- Ties the tops of 21 rack frames on a rail cart, so that a knock on one reaches the frames that are bolted down.
- Frames stand 450 apart, from −4,500 to 4,500 along the cart. Those at 0, ±1,800 and ±3,600 are bolted down.
- The cart ends at ±4,600.
- At each frame it lies against the flat rear face of an 80 mm upright and rests on a cap 80 square, which begins 3 mm behind that face.
- Load: 2 kN sideways at any frame. Assume that an unbolted frame resists nothing.
- Two lengths make up the row. 60 a year.
- Painted; hands can reach the ends.

The end frames decide the section. They stand 900 beyond the last bolted frame, so the tube is a cantilever there: 2 kN × 0.9 m = 1.8 kN m. Between bolted frames, 1,800 apart, it is at most 0.9.

I choose 50 × 50 × 4 square tube in S235. Its section modulus is about 9,500 mm³, which gives 190 MPa against a yield of 235. A 3 mm wall would come close to yield. The square shape lies flat on both upright and cap, and 50 leaves cap showing behind it for a fillet weld.

Each length is 4,560, sawn square. The two meet over the middle frame, which is bolted down, and are welded there. The outer ends stand 20 past the last upright and 40 inside the cart's end. They stay open, so their edges are broken 0.25 by hand.

The model, in CadQuery:

```python
"""Head tube."""

import cadquery as cq

EDGE_BREAK = 0.25  # the cut edges of large pieces that a hand meets are dressed with a flap disc; small pieces are tumbled
HEAD_TUBE = 50
HEAD_TUBE_WALL = 4
LONG_TUBE_L = 4560  # two lengths meet over the middle frame; the outer ends stay open, and are deburred


def square_tube(size, wall, length):
    """Cold-formed tube along z from 0."""
    bore = (
        cq.Workplane("XY")
        .rect(size - 2 * wall, size - 2 * wall)
        .extrude(length)
        .edges("|Z")
        .fillet(wall)
    )
    return (
        cq.Workplane("XY")
        .rect(size, size)
        .extrude(length)
        .edges("|Z")
        .fillet(2 * wall)
        .cut(bore)
    )


HEAD_RAIL = (HEAD_TUBE, HEAD_TUBE_WALL, LONG_TUBE_L)
blank = square_tube(*HEAD_RAIL)

result = blank.faces("|Z").edges().chamfer(EDGE_BREAK)
```
